- Inside a lantern burner, this part covers the wick-feed wheels, evens out the air on its way to the flame and centres the shank in the outer shell.
- Datum: burner axis, lantern seat z = 0; nothing may reach below it.
- Shell: 43.9 mm bore, straight from z = 1.6 to 8.2, with a ledge facing down at z = 0.5 just outside it. The plate enters from below and must hold there.
- Shank: 23 mm rim at z = 6.275, with four upright lugs, 3 × 0.35 mm, on the x and y axes, to be folded over this part.
- Wick tube: 2.9 × 14.1 mm on the axis, long side along y.
- Wheels: 8.7 × 0.6 mm, at y = ±3 on the shaft.
- Shaft: 2.8 mm at x = 4.4, z = 4.8, running out toward -y; its other end can lift with 20 N.
- Shank pushed up with 15 N.
- Air passage: at least 250 mm².
- 200,000 a year, in damp and paraffin vapour.

One pressing can be cover, air screen and mounting, so I draw it from 0.35 mm DC01 steel and zinc plate it.

- An 18 mm dome, 10 mm above the seat, clears the wheels by 0.5 mm.
- The flat round it lies on the shank's rim and has slots for the four lugs.
- Eighteen 4.5 mm openings on a 34 mm circle pass the air. The 17 whole ones alone give 270 mm², with 1.4 mm of metal between neighbours. The eighteenth runs out through the flange as a gap for the shaft, so the plate can be lowered over it.
- The upright flange is 43.98 mm across, 0.08 mm tight in the shell over about 3.5 mm. Its 46.2 mm flare seats under the ledge, so an upward push goes into a face and doesn't depend on the press fit. The flare's underside stays 0.15 mm above the seat.
- Dome and flange both open downward, so all draws run the same way.

The model, in CadQuery:

```python
"""Air plate."""

from math import acos, atan2, copysign, cos, degrees, radians, sin
import cadquery as cq

SHEET = 0.35  # shell, cup (the shank), air plate and tube
SKIRT_D = 44.6
STEP = 0.5
AXLE_X, AXLE_Z = 4.4, 4.8
BEARING_W = 2.95  # two notches in the rim, which the air plate closes
CUP_TOP = AXLE_Z + BEARING_W / 2
LUGS = 4
LUG_W = 3
PLATE_TIGHT = 0.08  # the thin flange gives like a tin's lid
PLATE_D, PLATE_Z, FLARE_D = SKIRT_D - 2 * SHEET + PLATE_TIGHT, CUP_TOP + SHEET, 46.2
DOME_D, DOME_FOOT_D, DOME_Z = 18, 20, 10
PLATE_FORM = [  # its upper face: radius, height, corner radius
    (DOME_D / 2, DOME_Z, 1.2),
    (DOME_FOOT_D / 2, PLATE_Z, 0.8),
    (PLATE_D / 2, PLATE_Z, 1.6),
    (PLATE_D / 2, STEP, 1),
]
AIR_HOLE_D, AIR_PCD, AIR_HOLES = 4.5, 34, 18
GAP_ANGLE = -degrees(acos(2 * AXLE_X / AIR_PCD))  # this hole runs out through the flange, for the shaft
LUG_SLOT_W, LUG_SLOT_L, LUG_SLOT_R, LUG_PCD = 0.7, LUG_W + 0.2, 0.2, 22.6
BORE_W, BORE_T, FOLD_R = 13, 2.2, 0.35
LAP = SHEET + 0.05  # what the second layer adds to the width
TUBE_W, TUBE_T = BORE_W + 2 * SHEET + LAP, BORE_T + 2 * SHEET
PLAY = 0.2  # what the opening has over the tube, in length and in width


def polar(r, angle):
    return r * cos(radians(angle)), r * sin(radians(angle))


def corner(before, point, after, radius, depth):
    """Start, middle and end of a rounded corner's arc, at a depth below the upper face."""
    a1 = atan2(point[1] - before[1], point[0] - before[0])
    a2 = atan2(after[1] - point[1], after[0] - point[0])
    middle = (a1 + a2) / 2
    side = copysign(1, a2 - a1)  # 1 where the centre lies above the sheet
    reach = side * radius / cos((a2 - a1) / 2)
    x, z = point[0] - reach * sin(middle), point[1] + reach * cos(middle)
    r = side * radius + depth
    return [(x + r * sin(a), z - r * cos(a)) for a in (a1, middle, a2)]


def drawn(form, rim):
    """A round pressing before it is trimmed: flat middle, the corners of form, and on to the point rim."""
    outside = [(0, form[0][1]), *(row[:2] for row in form), rim]
    corners = [(*outside[i : i + 3], row[2]) for i, row in enumerate(form)]
    profile = cq.Workplane("XZ").moveTo(*outside[0])
    for c in corners:
        start, middle, end = corner(*c, 0)
        profile = profile.lineTo(*start).threePointArc(middle, end)
    profile = profile.lineTo(*rim).lineTo(rim[0], rim[1] - SHEET)
    for c in reversed(corners):
        start, middle, end = corner(*c, SHEET)
        profile = profile.lineTo(*end).threePointArc(middle, start)
    return profile.lineTo(0, form[0][1] - SHEET).close().revolve(360, (0, 0, 0), (0, 1, 0))


def tube_hole():
    """The opening that the wick tube passes in the air plate."""
    return (
        cq.Workplane("XY")
        .rect(TUBE_T + PLAY, TUBE_W + PLAY)
        .extrude(DOME_Z)
        .edges("|Z")
        .fillet(FOLD_R + SHEET + PLAY / 2)
    )


def lug_slots():
    """Where the cup's lugs pass the air plate."""
    return (
        cq.Workplane("XY")
        .polarArray(LUG_PCD / 2, 0, 360, LUGS)
        .rect(LUG_SLOT_W, LUG_SLOT_L)
        .extrude(DOME_Z)
        .edges("|Z")
        .fillet(LUG_SLOT_R)
    )


pitch = 360 / AIR_HOLES
air_holes = (
    cq.Workplane("XY")
    .polarArray(AIR_PCD / 2, GAP_ANGLE + pitch, 360 - 2 * pitch, AIR_HOLES - 1)
    .circle(AIR_HOLE_D / 2)
    .extrude(DOME_Z)
)

gap_x, gap_y = polar(AIR_PCD / 2, GAP_ANGLE)
gap = (
    cq.Workplane("XY")
    .moveTo(gap_x, gap_y - PLATE_D / 4)
    .slot2D(PLATE_D / 2 + AIR_HOLE_D, AIR_HOLE_D, 90)
    .extrude(DOME_Z)
)

result = (
    drawn(PLATE_FORM, (FLARE_D / 2, STEP))
    .cut(tube_hole())
    .cut(lug_slots())
    .cut(air_holes)
    .cut(gap)
)
```
